Spilled samples can run off the sliding deck of a laboratory pipetting machine. A cover is needed over the pedestal that holds the deck's drive. Zero is the centre of the pedestal's top face; x runs along the deck and y to the rear.

- Pedestal top: 140 x 88 mm. The base plate lies 54 mm below it and has 8 mm drain holes.
- Neighbours: front apron at y = -51 mm, column at y = 75 mm. Both are 196 mm wide overall, and the cover should line up with them.
- Passing up through the cover: two carriages reaching x = ±60 and y = ±16, a 20 mm pinion at y = 20, and an 8 mm sensor at y = -28. Pinion and sensor are already fitted when the cover goes on.
- The deck's underside passes 6 mm above the pedestal, its long edges at y = ±49. At full travel its ends come in to x = -71.55 and x = 66.55.
- A rubber kerb, 4.5 mm wide and 3 mm high, will surround the opening. Drips from the deck must land outside it.
- Daily wiping with 70% ethanol.
- Yearly need: 300.

One sheet with two bends does this job: a top with a side hanging down at each end, and no seam at these ends, where liquid runs off. It is 1.5 mm aluminium 5052, laser cut, bent to a 1.5 mm inside radius and anodised.

It is 196 mm wide, in line with its neighbours. It stops 0.3 mm short of apron, column panel and base, so nothing rubs. Some liquid will seep through the seams at apron and column, as the deck's front edge drips only 1.7 mm from the cover's. It falls clear of the pedestal, and the drain holes in the base plate let it out.

The window measures 124 x 66 mm. That clears the carriages by 2 mm at each end, the pinion by 3 mm and the sensor by 1 mm. With the kerb round it the outside is 133 x 75 mm, so the deck's long edges drip 11.5 mm beyond the rubber. Its ends don't keep such a distance: at full travel one stops only 0.05 mm beyond the kerb, and a drop there, some 4.5 mm wide, lands partly on the rubber. Moving the kerb inward can't cure this, as the window has only 2 mm to spare at the carriages. The deck's designer is therefore asked to make the deck 5 mm longer at that end, which leaves 5.05 mm, as at the other end. Sheet and kerb together stand 4.5 mm high and leave 1.5 mm under the moving deck.

Four M3 screws at x = ±40 and y = ±41 mm fit between the kerb and the pedestal's edge.

The model, in OpenSCAD:

```openscad
// Pedestal cover.

$fn = 96;
eps = 0.01;

CLEAR_3 = 3.4;
SHEET = 1.5;
RAIL_H = 10;
GUIDE_H = 16;
FOOT_H = 18;
BASE_T = 12;
BASE_TOP = FOOT_H + BASE_T;
DECK_Z = 90;
CHANNEL_Z = DECK_Z + RAIL_H;
BODY_W = 196;
PEDESTAL_TOP = CHANNEL_Z - GUIDE_H;
PEDESTAL_H = PEDESTAL_TOP - BASE_TOP;
COVER_SCREWS = [for (x = [-40, 40], y = [-41, 41]) [x, y]];
COVER_WINDOW = [124, 66];
COVER_WINDOW_R = 3;
APRON_T = 18;
APRON_Y = -60;
SEAM = 0.3;
COLUMN_Y = 75;

front = APRON_Y + APRON_T / 2 + SEAM;
back = COLUMN_Y - SEAM;

module drill(places, d, depth) {
    for (p = places)
        translate([p[0], p[1], -eps])
            cylinder(d = d, h = depth + 2 * eps);
}

// A rectangle with its two front corners rounded.
module outline(width, front, back, radius) {
    hull() {
        for (side = [-1, 1])
            translate([side * (width / 2 - radius), front + radius])
                circle(radius);
        translate([-width / 2, front + radius])
            square([width, back - front - radius]);
    }
}

// The section of a sheet bent to a U that is open toward back.
module wrap(width, front, back, radius) {
    difference() {
        outline(width, front, back, radius);
        outline(width - 2 * SHEET, front + SHEET, back + eps, radius - SHEET);
    }
}

module cover() {
    difference() {
        translate([0, front, 0])
            rotate([-90, 0, 0])
                linear_extrude(back - front)
                    wrap(BODY_W, -SHEET, PEDESTAL_H - SEAM, 2 * SHEET);

        translate([0, 0, -eps])
            linear_extrude(SHEET + 2 * eps)
                offset(r = COVER_WINDOW_R)
                    offset(delta = -COVER_WINDOW_R)
                        square(COVER_WINDOW, center = true);

        drill(COVER_SCREWS, CLEAR_3, SHEET);
    }
}

cover();
```
